One piston must move three gripper jaws inward together when it rises. This part joins them. Heights are from the floor on which the jaws slide, in the jaws' shut position.

The jaws lie at 0°, 120° and 240°. Each has a T-slot that leans outward as it rises, 30° from the axis. Its back meets the floor at radius 6.9. The slot is 8.4 wide and 2.7 deep, with a 4.4 opening toward the centre. To open, the piston goes down 7.4. A fixed cover lies at 18.5.

Below, a Ø8 bore guides this part from 0 to -18, with an O-ring at -4. The piston's socket has its floor at -21.2, and an M4 bolt enters from there by 7 mm.

At 7 bar the piston pulls or pushes with up to 563 N. The contact is greased and slides at every grip. 200 a year.

Everything here slides under load, so I choose 16MnCr5, case-hardened and ground where it rubs.

The stem is 31.2 long and carries three arms, 4 thick and 8 high. Their undersides are at 10 with the jaws shut and 2.6 with them open. The tops stay 0.5 below the cover. Each arm ends in a T-head, 8 wide and 2.5 thick, which leans at 30° and has 0.2 of play in its slot.

At 7 bar each head pulls with 188 / sin 30° = 375 N on about 33 mm², or 11 MPa, which suits greased hard steel.

The stem is ground to Ø7.92 and hard-chromed by 10 µm for the O-ring, with a tapered end that won't cut it. A Ø7.6 neck under the arms lets the grinding wheel run out. Even with the jaws open it stays above the bore.

The model, in OpenSCAD:

```openscad
// Plunger. Three-armed wedge on the piston's stem; z = 0 is the stem's end.

$fn = 96;
eps = 0.01;

PITCH = 0.7;  // ISO metric coarse, M4
LEAD_W = 0.5;  // lead-in of a bore or stem that meets a seal
LEAD_L = 1.2;
BODY_Z = 89.5;
BODY_H = 67.2;
BODY_TOP = BODY_Z + BODY_H;
BORE_H = 30.5;
WAY_H = 18.5;
WAY_Z = BODY_TOP - WAY_H;
STEM_D = 8;
REAR_SPIGOT_H = 4;
STROKE = 7.4;
WEDGE_ANGLE = 30;
SLOPE = tan(WEDGE_ANGLE);
PISTON_Z = BODY_Z + REAR_SPIGOT_H + STROKE;
PISTON_H = BODY_Z + BORE_H - PISTON_Z;
STEM_R = (STEM_D - 0.08) / 2;
SOCKET_DEPTH = 3;
BOLT = 4;
STEM_THREAD = 8;
STEM_DRILLED = 10;
PLUNGER_Z = PISTON_Z + PISTON_H - SOCKET_DEPTH;
ARM_T = 4;
ARM_H = 8;
ARM_HUB_R = 4.2;
ARM_ROOT_R = 2.2;
TEE_W = 8;
TEE_T = 2.5;
NECK_D = 7.6;  // run-out for the grinding wheel
NECK_W = 1.5;
ARM_ABOVE_WAY = 10;  // with the jaws shut
STEM_L = WAY_Z + ARM_ABOVE_WAY - PLUNGER_Z;
TEE_PLAY = 0.2;
SLOT_FOOT = 6.9;  // where the back of the T-slot meets the jaw's sole
TEE_FOOT = SLOT_FOOT + ARM_ABOVE_WAY * SLOPE - TEE_PLAY / cos(WEDGE_ANGLE);
ARM_BLANK = TEE_FOOT + ARM_H * SLOPE + 1;  // arm's length before the slope is cut


// Hole going up from z = 0.
module drilled_hole(d, depth) {
    translate([0, 0, -eps])
        cylinder(d = d, h = depth + eps);
}

module tapped_hole(d, thread, drilled) {
    drilled_hole(d, thread);
    drilled_hole(d - PITCH, drilled);
}

// Prism across an arm, from a profile in x and z.
module across_arm(width, points) {
    rotate([90, 0, 0])
        linear_extrude(width, center = true)
            polygon(points);
}

module tee_head() {
    back = TEE_FOOT - TEE_T / cos(WEDGE_ANGLE);
    across_arm(TEE_W, [
        [back, 0],
        [ARM_BLANK, 0],
        [ARM_BLANK, ARM_H],
        [back + ARM_H * SLOPE, ARM_H]
    ]);
}

// Everything outside the sloping face of an arm.
module slope_cut() {
    across_arm(TEE_W + 2, [
        [TEE_FOOT - eps * SLOPE, -eps],
        [ARM_BLANK + 1, -eps],
        [ARM_BLANK + 1, ARM_H + eps],
        [TEE_FOOT + (ARM_H + eps) * SLOPE, ARM_H + eps]
    ]);
}

// Hub and arms as seen along the stem.
module spider_plan() {
    offset(r = -ARM_ROOT_R) offset(delta = ARM_ROOT_R) {
        circle(ARM_HUB_R);
        for (a = [0, 120, 240])
            rotate(a)
                translate([0, -ARM_T / 2])
                    square([ARM_BLANK, ARM_T]);
    }
}

// Hub and three arms with their sloping T-heads, on z = 0.
module spider() {
    difference() {
        union() {
            linear_extrude(ARM_H) spider_plan();
            for (a = [0, 120, 240]) rotate(a) tee_head();
        }
        for (a = [0, 120, 240]) rotate(a) slope_cut();
    }
}

module stem() {
    rotate_extrude()
        polygon([
            [0, 0],
            [STEM_R - LEAD_W, 0],
            [STEM_R, LEAD_L],
            [STEM_R, STEM_L - NECK_W],
            [NECK_D / 2, STEM_L - NECK_W],
            [NECK_D / 2, STEM_L + eps],
            [0, STEM_L + eps]
        ]);
}

difference() {
    union() {
        stem();
        translate([0, 0, STEM_L]) spider();
    }
    tapped_hole(BOLT, STEM_THREAD, STEM_DRILLED);
}
```
